We need the upper half of a gas turbine's front bearing housing. It must lift off without disturbing the rotor. The lower half is part of the inlet casing and ends at +800 and -400 mm. All positions run along the shaft from the journal bearing's middle, forward positive.

Inside, split at shaft level:
- bearing shell, 840.04 mm diameter, 400 wide, at 0, to be gripped
- thrust bearing, 1,040 mm, 360 wide, at +480
- oil seals, 720 mm, 40 wide, at +760 and -355
- oil sump, 1,040 mm, 70 wide, at -275.

M48 threads below: at +720 and +390, 655 mm to each side; at -50, 560 mm. Those at +720 lie under 50 mm reamed holes, 22 mm deep.

Five M18 probes: two for speed at +505, vibration at +765, temperature at +220 and +540. The last stands 34° to the right of the top, looking forward, and reaches in between two thrust pads. For the journey a 330 mm coil of probe leads is strapped to the cap's front face by an M16 bolt, 470 mm from the shaft's axis and 15° to the left of the top.

The inlet hub closes over the cap. Its inner radius is 593 mm at -400, 675 at -150 and 850 at +320. The rotor's weight rests below. In carriage the thrust bearing pushes the cap backward with 50 kN. Twelve a year.

One cap covers both bearings and their seals, so a single lift opens them all. It is ductile iron, sand cast from a foam pattern used once, and bored to match the lower half. The shell is 0.04 mm larger than its 840 mm seat, so the bolted cap grips it.

The outside follows what lies within. Over the thrust bearing the radius is 600 mm, which leaves an 80 mm wall. Over the journal it drops to 490 mm, with 70 mm of wall. This waist is needed for the bolts at 560 mm: a body of 600 mm radius would cover them. Behind it the radius is 560 mm, 33 mm inside the hub at its tightest.

The flanges are 150 mm high and narrow from 715 to 630 mm a side toward the rear, as the hub does.

Six M48 bolts hold the cap. The front two are fitted, with 50 mm shanks, and locate it. They take the 50 kN at 25,000 / 1,963 = 13 MPa each.

The cap's 0.26 m³ of iron weigh about 1.85 t, and a plain outside would give a crane nothing to lift it by. So it has two spot-faced M30 threads, 50 mm deep, along its top at +700 and -355 mm, for eye bolts to DIN 580. The centre of mass lies between them at +265 mm, so the front one carries the more: 1.85 x 620 / 1,055 = 1.1 t. It may carry 2.3 t on a sling at 45°, and the slings should be no flatter. The eye bolts come out before the hub closes.

The model, in CadQuery:

```python
"""Front bearing cap.

x runs forward along the shaft; the journal bearing's middle is at x = 4450. The split is at z = 0.
"""

from math import cos, radians, sin
import cadquery as cq

PITCH = {16: 2, 18: 1.5, 30: 3.5}  # ISO 261
CLEARANCE = {48: 52}  # ISO 273 medium
FIT_OVER = 2  # after DIN 609: its thicker shank crosses the joint in a reamed hole, as a dowel
SIDES = (-1, 1)


def radial(x, r, angle):
    """A spot whose z points away from the shaft."""
    y, z = cos(radians(angle)), sin(radians(angle))
    return cq.Plane(origin=(x, r * y, r * z), xDir=(1, 0, 0), normal=(0, y, z))


def axial(x, r, angle):
    """A spot whose z points along the shaft."""
    return cq.Plane(origin=radial(x, r, angle).origin, xDir=(0, 1, 0), normal=(1, 0, 0))


def span(u0, u1, v0, v1):
    return [(u0, v0), (u1, v0), (u1, v1), (u0, v1)]


FRONT_BEARING = 4450
COLLAR_X = 4930
COLLAR_R = 470
SPEED_X = COLLAR_X + 25
HOUSING_R, THROAT_R, SUMP_R, SUMP_X, SUMP_W = 600, 320, 520, 275, 70
SHELL_R = 420
SHELL_W = 400
SEAL_XS, SEAL_GROOVE_R, SEAL_GROOVE_W = (5210, FRONT_BEARING - 355), 360, 40
CARRIER_BACK = 180
LOW_FLANGE = 150

HOUSING_X = 5250
HOUSING_REAR = 4050
FRONT_THROAT = [(HOUSING_X, HOUSING_R), (HOUSING_X, THROAT_R), (HOUSING_REAR, THROAT_R)]
CAP_WAIST_R = 490
FRONT_CAP = [*FRONT_THROAT, (HOUSING_REAR, 560), (4250, 560), (4280, CAP_WAIST_R), (4700, CAP_WAIST_R), (4700, HOUSING_R)]
FRONT_CAP_FLANGE = [(HOUSING_X, 715), (4770, 715), (4690, 630), (4320, 630)]
SPLIT_SIZE = 48
FRONT_CAP_SPLIT = [  # the first two locate the upper half
    (SPLIT_SIZE + FIT_OVER, [(5170, 655)]),
    (CLEARANCE[SPLIT_SIZE], [(4840, 655), (4400, 560)])]

EYE_BOLT, EYE_THREAD_L, EYE_FACE_D = 30, 50, 70  # DIN 580; the eye bolts come out before the hub closes
EYE_FACES = [(FRONT_BEARING + 700, HOUSING_R - 2), (FRONT_BEARING - 355, 560 - 2)]  # x and height: 2 mm into the round outside

COIL_T = 65
STRAP_T = 5
COIL_BOLT, COIL_BOLT_L = 16, 90
PROBE_THREAD = 18
PROBE_THREAD_L = 14
PROBE_STEM_D = 8
THERMOCOUPLE_L, SPEED_PROBE_L = 190, HOUSING_R - COLLAR_R - 1.2
FRONT_LEADS = [  # place and length of each probe
    *[((SPEED_X, HOUSING_R, a), SPEED_PROBE_L) for a in (50, 100)],
    ((5215, HOUSING_R, 30), PROBE_THREAD_L),
    ((FRONT_BEARING + 220, CAP_WAIST_R, 75), THERMOCOUPLE_L),
    ((COLLAR_X + 60, HOUSING_R, 124), THERMOCOUPLE_L)]


def drilled(spot, d, depth):
    return cq.Workplane(spot).circle(d / 2).extrude(-depth)


def tapped(spot, size, depth):
    """A tap drill runs three pitches past its thread."""
    return drilled(spot, size, depth).union(drilled(spot, size - PITCH[size], depth + 3 * PITCH[size]))


def bearing_seat(x):
    return span(x - SHELL_W / 2, x + SHELL_W / 2, THROAT_R - 20, SHELL_R)


def seal_groove(x):
    return span(x - SEAL_GROOVE_W / 2, x + SEAL_GROOVE_W / 2, THROAT_R - 20, SEAL_GROOVE_R)


def sump(x):
    return span(x - SUMP_W / 2, x + SUMP_W / 2, THROAT_R - 20, SUMP_R)


THRUST_ROOM = span(COLLAR_X - CARRIER_BACK, COLLAR_X + CARRIER_BACK, THROAT_R - 20, SUMP_R)
FRONT_BORES = [bearing_seat(FRONT_BEARING), sump(FRONT_BEARING - SUMP_X), THRUST_ROOM, *map(seal_groove, SEAL_XS)]

# Casting: a half ring with a flange on both sides
piece = cq.Workplane("XY").polyline(FRONT_CAP).close().revolve(180, (0, 0, 0), (1, 0, 0))
flange = [*FRONT_CAP_FLANGE, *[(FRONT_CAP_FLANGE[k][0], SHELL_R) for k in (-1, 0)]]
for side in SIDES:
    piece = piece.union(cq.Workplane("XY").polyline([(x, side * y) for x, y in flange]).close().extrude(LOW_FLANGE))

# Sections cut all round; their seam lies in the other half
below = cq.Plane(origin=(0, 0, 0), xDir=(1, 0, 0), normal=(0, 1, 0))
for points in FRONT_BORES:
    piece = piece.cut(cq.Workplane(below).polyline(points).close().revolve(360, (0, 0, 0), (1, 0, 0)))

# Bolt holes through the split flanges
for d, places in FRONT_CAP_SPLIT:
    spots = [(x, side * y) for x, y in places for side in SIDES]
    piece = piece.cut(cq.Workplane("XY").pushPoints(spots).circle(d / 2).extrude(LOW_FLANGE))

# Probe wells
for probe, length in FRONT_LEADS:
    spot = radial(*probe)
    piece = piece.cut(tapped(spot, PROBE_THREAD, PROBE_THREAD_L + 5))
    if length > PROBE_THREAD_L:
        piece = piece.cut(drilled(spot, PROBE_STEM_D + 4, length + 1))

# Seat of the coil on the end face
coil_depth = COIL_BOLT_L - (COIL_T + STRAP_T) + 2 * PITCH[COIL_BOLT]
piece = piece.cut(tapped(axial(HOUSING_X, 470, 75), COIL_BOLT, coil_depth))

# Spot faces and threads for the lifting eyes, along the top
for x, r in EYE_FACES:
    piece = piece.cut(drilled(radial(x, r + 5, 90), EYE_FACE_D, 5))
    piece = piece.cut(tapped(radial(x, r, 90), EYE_BOLT, EYE_THREAD_L))

result = piece
```
